- Separates a sprayer's pump bay from its electronics. Neither spray nor a leak may pass.
- Datum: the floor and the centreline.
- The body around it is 517 mm wide inside, from the deck at 316 mm to the roof at 750.5 mm. It is lowered over this part after assembly.
- In front stands a steel frame: 25 mm square posts centred 212 mm to each side, and a cross rail from 690 to 715 mm.
- A 28 mm pipe passes through on the centreline, at 351 mm.
- A valve block of about 1.5 kg hangs on the wet side, on two M5 screws at 540 mm, 32 mm to each side.
- Cables to pass: two of 7 mm, one of 5 mm and six of 4 mm.
- 50 a year.

A rigid fit is impossible, since the body slides down past the edges. The sheet therefore stops 3.7 mm short all round, at 509.6 × 427.1 mm. A 5 mm sponge profile on its edge fills the gap, squeezed by a quarter.

It is flat 1.5 mm DC01, laser-cut with every hole in one pass. Steel welds directly to posts and rail, which stiffen it, so it needs no folds. Bare DC01 would rust in the pump bay, so sheet and frame are painted after welding.

The pipe has a 33 mm hole that leaves room for a rubber grommet. Five 25 mm holes take sealing grommets: three carry one cable each and two carry three leads each. All five lie more than 400 mm above the floor, well clear of liquid on the deck. Two 6.4 mm holes take M5 clinch nuts, so the valve block is screwed on from the wet side alone. These nuts are open right through, so the screws are set in thread sealant.

The part in FreeCAD (millimetres):

```python
"""Bulkhead. Parts the wet bay from the electrics, from wall to wall and from deck to top."""

import FreeCAD as App
import Part
from FreeCAD import Vector

CHASSIS_TOP = 312
DECK_T = 4
DECK_TOP = CHASSIS_TOP + DECK_T
SKIN = 1.5  # thickness of this sheet, and of the body's
HALF = 260
CABINET_TOP = 752
TUBE = 25
BULKHEAD_GAP = 3.7
MANIFOLD_Z = 540
MAST_X = 138
OUTER_D = 90
DUCT_Z = 351
DUCT_HOLE = 33
RAIL_FRONT = MAST_X - OUTER_D / 2 - 2
BULKHEAD_X = RAIL_FRONT - TUBE - SKIN  # its rear face
WET_WAYS = {"head": (75, 416), "pump": (-170, 460), "stop": (115, 660), "left": (105, 474), "right": (-130, 444)}  # in the bulkhead
WET_HOLE = 25
AHEAD = Vector(1, 0, 0)
CLINCH_HOLE = {3: 4.2, 4: 5.4, 5: 6.4, 6: 8.7}

MANIFOLD_SCREWS = [(y, MANIFOLD_Z) for y in (32, -32)]
DUCT_WAY = (0, DUCT_Z)


def drill(ways, d):
    """Holes through the sheet, each at its (y, z)."""
    return [Part.makeCylinder(d / 2, SKIN + 2, Vector(BULKHEAD_X - 1, y, z), AHEAD) for y, z in ways]


def cabinet_section(inset, x):
    half, low, top = HALF - SKIN - inset, DECK_TOP + inset, CABINET_TOP - SKIN - inset
    sheet = Part.makeBox(SKIN, 2 * half, top - low, Vector(x, -half, low))
    corners = [e for e in sheet.Edges if abs(e.Length - SKIN) < 1e-6]
    return sheet.makeFillet(3, corners)


bulkhead = cabinet_section(BULKHEAD_GAP, BULKHEAD_X)
holes = drill(MANIFOLD_SCREWS, CLINCH_HOLE[5])
holes += drill(WET_WAYS.values(), WET_HOLE)
holes += drill([DUCT_WAY], DUCT_HOLE)

result = bulkhead.cut(holes)
Part.show(result)
```
